The wheel of a small transport vehicle is driven through this belt pulley on the end of its axle.

Needs:
- Run at 1/2.1 of the speed of a 21-tooth pulley, on an AT5 belt 12 mm wide.
- Torque 12.5 N m in a knock, both ways.

Neighbours, measured outward from the inner ring of the axle's bearing:
- Inner ring: 22.8 mm across. The fixed housing round it is level with it and reaches a 20 mm radius.
- Belt: 3.6 to 15.6 mm.
- Axle: 17 mm, ending at 17 mm, with a 5 × 5 × 12 key centred at 8.75 that stands 2 mm out of it.
- A clamping washer, 23 mm across, presses the part against the inner ring.
- A belt guide ring, 1 mm thick, sits on the outer side, with a 53.2 mm bore and four 3.4 mm holes on a 59 mm circle.

Dusty indoor air. Yearly need: 200.

2.1 times 21 gives 44 teeth, 68.8 mm over the tips. I turn the body from aluminium 6061-T6 and hob the teeth; a mould would not pay at 200 a year. The tips are rounded to 0.6 mm, to clear the radius at the root of the belt's teeth.

The teeth start 1.5 mm out, on a boss of 21 mm that touches only the inner ring. Without the boss the pulley would rub on the fixed housing. The toothed face is 15 mm wide and leaves the belt 0.9 mm to the guide ring. A 53 mm spigot centres that ring, and four M3 threads hold it.

The pulley is 17.5 mm long, 0.5 more than the axle reaches, so the washer clamps the pulley.

The key has 7 mm of straight flank: 12.5 N m / 8.5 mm / (7 × 2 mm) = 105 MPa, which the alloy bears. Between a 27 mm hub and the rim the body is recessed to a 3 mm web.

The part in build123d (millimetres):

```python
"""Large pulley. Its boss bears on the inner ring of the axle's bearing."""

from math import acos, cos, degrees, pi, radians, sin, tan
from build123d import *

EDGE = 0.3  # the sketch of a tooth gap runs this far past the tips
LEAD_IN = 0.5  # chamfer of whatever is pushed in
AXLE_D = 17
HUB_BORE = AXLE_D + 0.02
SPACER_D = 21
KEY_W = 5
KEYWAY_TOP = AXLE_D / 2 + 2.3
BELT_PITCH = 5
BELT_CORD = 0.61
LARGE_TEETH = 44
GAP_W, GAP_DEPTH = 3.8, 1.25  # the AT5 groove
TIP_ROUND = 0.6  # of the pulleys' teeth: clears the radius at the root of the AT5 belt's teeth
HOB_MODULE, FLANK_ANGLE = 1.5, 20  # its flanks are involutes of a stock hob
LARGE_BOSS, LARGE_W = 1.5, 15
LARGE_HUB_D, LARGE_RIM_BORE, LARGE_WEB, LARGE_SPIGOT_D = 27, 51, 3, 53
FLANGE_T = 1
LARGE_L = LARGE_BOSS + LARGE_W + FLANGE_T
FLANGE_CIRCLE = 59
FLANGE_SCREWS = 4
FLANGE_TAP, FLANGE_DRILL = 6.5, 8  # depths
BASE = (Align.CENTER, Align.CENTER, Align.MIN)


def polar(radius, angle, centre=(0, 0)):
    return (centre[0] + radius * cos(radians(angle)), centre[1] + radius * sin(radians(angle)))


def half_section(points):
    """The sketch that a round piece is revolved from: (radius, height) corners."""
    with BuildSketch(Plane.XZ, mode=Mode.PRIVATE) as section:
        Polygon(*points, align=None)
    return section.sketch


def sleeve_section(bore, outside, start, end, inner_edge=0, outer_edge=0):
    """The section of a plain ring with chamfered ends."""
    r, R, a, b = bore / 2, outside / 2, inner_edge, outer_edge
    corners = [(r, start + a), (r + a, start), (R - b, start), (R, start + b), (R, end - b), (R - b, end), (r + a, end), (r, end - a)]
    return half_section(list(dict.fromkeys(corners)))


def pulley_diameter(teeth):
    return BELT_PITCH * teeth / pi - 2 * BELT_CORD


def gap_angle(teeth, radius):
    """Half of what a gap spans at this radius, in radians."""
    rim, base = pulley_diameter(teeth) / 2, HOB_MODULE * teeth / 2 * cos(radians(FLANK_ANGLE))
    here, top = (acos(min(base / r, 1)) for r in (radius, rim))
    return GAP_W / (2 * rim) + tan(here) - here - tan(top) + top


def tooth_gap(teeth):
    """One hobbed gap, on +x."""
    root = pulley_diameter(teeth) / 2 - GAP_DEPTH
    rim = root + GAP_DEPTH + EDGE

    def flank(radius, side):
        return polar(radius, side * degrees(gap_angle(teeth, radius)))

    with BuildSketch(mode=Mode.PRIVATE) as gap:
        with BuildLine():
            for side in (1, -1):
                ThreePointArc(flank(root, side), flank((root + rim) / 2, side), flank(rim, side))
            ThreePointArc(flank(root, -1), (root, 0), flank(root, 1))
            Line(flank(rim, -1), flank(rim, 1))
        make_face()
    return gap.sketch


def toothed_outline(teeth):
    """A pulley's outline, with a gap on +x."""
    with BuildSketch(mode=Mode.PRIVATE) as outline:
        Circle(pulley_diameter(teeth) / 2)
        with PolarLocations(0, teeth):
            add(tooth_gap(teeth), mode=Mode.SUBTRACT)
        fillet(outline.vertices().group_by(SortBy.DISTANCE)[-1], TIP_ROUND)
    return outline.sketch


def flange_screws():
    return [polar(FLANGE_CIRCLE / 2, 360 / FLANGE_SCREWS * (k + 0.5)) for k in range(FLANGE_SCREWS)]


bore, face = HUB_BORE / 2, LARGE_BOSS + LARGE_W
with BuildPart() as pulley:
    extrude(toothed_outline(LARGE_TEETH).moved(Pos(0, 0, LARGE_BOSS)), LARGE_W, dir=(0, 0, 1))
    Cylinder(SPACER_D / 2, LARGE_BOSS, align=BASE)
    with Locations((0, 0, face)):
        Cylinder(LARGE_SPIGOT_D / 2, FLANGE_T, align=BASE)
    revolve(sleeve_section(LARGE_HUB_D, LARGE_RIM_BORE, LARGE_BOSS + LARGE_WEB, LARGE_L), mode=Mode.SUBTRACT)
    revolve(half_section([(0, 0), (bore + LEAD_IN, 0), (bore, LEAD_IN), (bore, LARGE_L), (0, LARGE_L)]), mode=Mode.SUBTRACT)
    Box(KEY_W, KEYWAY_TOP, LARGE_L, align=(Align.CENTER, Align.MIN, Align.MIN), mode=Mode.SUBTRACT)
    with Locations(*[(*at, face) for at in flange_screws()]):
        Hole(3 / 2, FLANGE_TAP)
        Hole(2.5 / 2, FLANGE_DRILL)

result = pulley.part
```
